- Top deck of an indoor quadcopter and upper half of its bumper.
- Datum: craft centre, x right, y to the nose.
- Rotors: 152 mm propellers at (±109, ±89), turning below; air enters from above.
- It rests on 6 mm posts with M3 threads: radius 84.5 about each rotor axis at −30, 22, 74, 126 and 178° (front right; others mirrored), and (±117, 0).
- More M3: supports (±36, 0); circuit board (±22, 39), (±22, −36).
- A carrying handle stands on M3 posts at (±48, ±22).
- Used from above: switch knob at (0, 0), sliding 4 mm along y, top 4 mm above the deck's underside; pin headers at y = 0, within x = ±28; sockets round (0, 28) and (0, −37).
- Tracking balls, M3, in patterns that differ between craft.
- Loads: 100 N sideways at the edge; 100 N down through the handle.
- 200 a year; crashes break it, so low cost and mass count.

A sideways knock lands between two posts, 74 mm apart. With a band 15 mm wide in 2 mm sheet, 100 N gives 1,850 N·mm on about 75 mm³, or 25 MPa. Phenolic laminate stands about 100 MPa, is light and mills from sheet without tooling, so a broken deck is cheap to replace.

The four openings follow the 152 mm blade circle and widen toward the middle of each side, which leaves the air free and takes out mass. An 18 mm bar stays between front and rear openings and holds the posts at x = ±117.

The middle has an 18 mm hole for the switch knob, a 59 x 9 mm slot for the headers and two stepped windows for the sockets. The handle's posts stand 25 mm from the supports at x = ±36, which keeps the lever of a push short.

Twenty spare holes in the rings and eight in the deck let each craft carry its own marker pattern.

CAD program (CadQuery, mm):

```python
"""Upper guard."""

import math
import cadquery as cq

ROTOR_X, ROTOR_Y = 109, 89
QUADRANTS = [(-1, 1), (1, 1), (1, -1), (-1, -1)]
RING_R, RING_BORE_R = 91, 76
BAR_W = 18  # between a front and a rear opening
BAY_CORNERS = [(96, 24), (112, 40)]  # x and radius of the two curves that end the bar's edge
WAIST_ANGLE, WAIST_R = 40, 10  # the vee between a front and a rear ring
NOSE_Y, TAIL_Y = 133, -110
NECK_W = 64
NOTCH_W, NOTCH_Y = 32, 117
PLATE_T = 2
CORNER_R = 2
SCREW_HOLE = 3.2
POST_CIRCLE_R, POST_FIRST, POST_STEP, POSTS_PER_RING = 84.5, -30, 52, 5
BAR_POST_X = 117
DECK_POSTS = [(-36, 0), (36, 0)]  # these two supports carry the circuit board, and take a push on the handle down to the craft's arms
VENT_L, VENT_W, VENT_X = 16, 9, 11.5
TAIL_VENT_YS, NOSE_VENT_YS = [-90, -75, -60], [71, 86, 101]
SIDE_SLOT_L, SIDE_SLOT_W, SIDE_SLOT_X, SIDE_SLOT_Y = 20, 5, 66, 7
HEADER_SLOT_L, HEADER_SLOT_W, SWITCH_HOLE = 59, 9, 18
FRONT_WINDOW = [(0, 26, 54, 13), (0, 31, 30, 18)]  # x, y, width, length
REAR_WINDOW = [(0, -35, 16, 18), (0, -44, 30, 8)]
DECK_MARKER_HOLES = [(-21, -104), (0, -104), (21, -104), (-27, -72), (27, -72), (-27, 72), (27, 72), (0, 111)]
HANDLE_POST_X, HANDLE_POST_Y = 48, 22
EXPANSION_HOLES = [(-22, 39), (22, 39), (-22, -36), (22, -36)]


def four(x, y):
    return [(sx * x, sy * y) for sx, sy in QUADRANTS]


def on_ring(angle, radius=POST_CIRCLE_R):
    """A point of the front right ring."""
    return ROTOR_X + radius * math.cos(math.radians(angle)), ROTOR_Y + radius * math.sin(math.radians(angle))


POSTS = [p for k in range(POSTS_PER_RING) for p in four(*on_ring(POST_FIRST + k * POST_STEP))] + [(-BAR_POST_X, 0), (BAR_POST_X, 0)]
RING_MARKER_ANGLES = [POST_FIRST + (k - 0.5) * POST_STEP for k in range(POSTS_PER_RING)]
HANDLE_POSTS = four(HANDLE_POST_X, HANDLE_POST_Y)
SPARE_HOLES = [p for angle in RING_MARKER_ANGLES for p in four(*on_ring(angle))]


def rotor_opening():
    """The front right opening: the ring's bore, drawn out along the side bar."""
    discs = [(ROTOR_X, ROTOR_Y, RING_BORE_R)] + [(x, BAR_W / 2 + r, r) for x, r in BAY_CORNERS]
    normals = []
    for (ax, ay, r), (bx, by, s) in zip(discs, discs[1:] + discs[:1]):
        dx, dy = bx - ax, by - ay
        normals.append(math.atan2(dy, dx) - math.acos((r - s) / math.hypot(dx, dy)))

    opening = cq.Workplane("XY")
    for k, (x, y, r) in enumerate(discs):
        first = normals[k - 1]
        sweep = (normals[k] - first) % (2 * math.pi)
        start, middle, end = [
            (x + r * math.cos(a), y + r * math.sin(a)) for a in (first, first + sweep / 2, first + sweep)
        ]
        opening = opening.lineTo(*start) if k else opening.moveTo(*start)
        opening = opening.threePointArc(middle, end)
    return opening.close().extrude(PLATE_T)


def guard_outline():
    x, y = on_ring(-WAIST_ANGLE, RING_R)
    waist = x - y * math.tan(math.radians(WAIST_ANGLE))
    side_x, side_y = on_ring(45, RING_R)
    nose_x = ROTOR_X - math.sqrt(RING_R**2 - (NOSE_Y - ROTOR_Y) ** 2)
    tail_x = ROTOR_X - math.sqrt(RING_R**2 - (TAIL_Y + ROTOR_Y) ** 2)
    return (
        cq.Workplane("XY")
        .moveTo(0, TAIL_Y)
        .lineTo(tail_x, TAIL_Y)
        .threePointArc((side_x, -side_y), (x, -y))
        .lineTo(waist, 0)
        .lineTo(x, y)
        .threePointArc((side_x, side_y), (nose_x, NOSE_Y))
        .lineTo(NOTCH_W / 2, NOSE_Y)
        .lineTo(NOTCH_W / 2, NOTCH_Y)
        .lineTo(0, NOTCH_Y)
        .mirrorY()
        .extrude(PLATE_T)
        .edges("|Z")
        .filter(lambda e: abs(e.Center().y) < 1)
        .fillet(WAIST_R)
        .edges("|Z")
        .filter(lambda e: NOTCH_W / 2 + 1 < abs(e.Center().x) < NECK_W / 2)
        .fillet(2 * CORNER_R)
        .edges("|Z")
        .filter(lambda e: abs(abs(e.Center().x) - NOTCH_W / 2) < 0.1)
        .fillet(CORNER_R)
    )


def stepped_window(boxes):
    window = cq.Workplane("XY")
    for x, y, width, length in boxes:
        window = window.moveTo(x, y).rect(width, length).extrude(PLATE_T)
    return window.edges("|Z").fillet(CORNER_R)


openings = rotor_opening().mirror("YZ", union=True).mirror("XZ", union=True)

vents = (
    cq.Workplane("XY")
    .pushPoints([(side * VENT_X, y) for side in (-1, 1) for y in TAIL_VENT_YS + NOSE_VENT_YS])
    .rect(VENT_L, VENT_W)
    .extrude(PLATE_T)
    .edges("|Z")
    .fillet(CORNER_R)
)

side_slots = (
    cq.Workplane("XY")
    .pushPoints(four(SIDE_SLOT_X, SIDE_SLOT_Y))
    .slot2D(SIDE_SLOT_L, SIDE_SLOT_W)
    .extrude(PLATE_T)
)

header_slot = (
    cq.Workplane("XY")
    .rect(HEADER_SLOT_L, HEADER_SLOT_W)
    .extrude(PLATE_T)
    .union(cq.Workplane("XY").circle(SWITCH_HOLE / 2).extrude(PLATE_T))
    .edges("|Z")
    .fillet(CORNER_R)
)

guard = (
    guard_outline()
    .cut(openings)
    .cut(vents)
    .cut(side_slots)
    .cut(header_slot)
    .cut(stepped_window(FRONT_WINDOW))
    .cut(stepped_window(REAR_WINDOW))
    .faces(">Z")
    .workplane(origin=(0, 0, PLATE_T))
    .pushPoints(POSTS + DECK_POSTS + HANDLE_POSTS + EXPANSION_HOLES + DECK_MARKER_HOLES + SPARE_HOLES)
    .hole(SCREW_HOLE)
)

result = guard
```
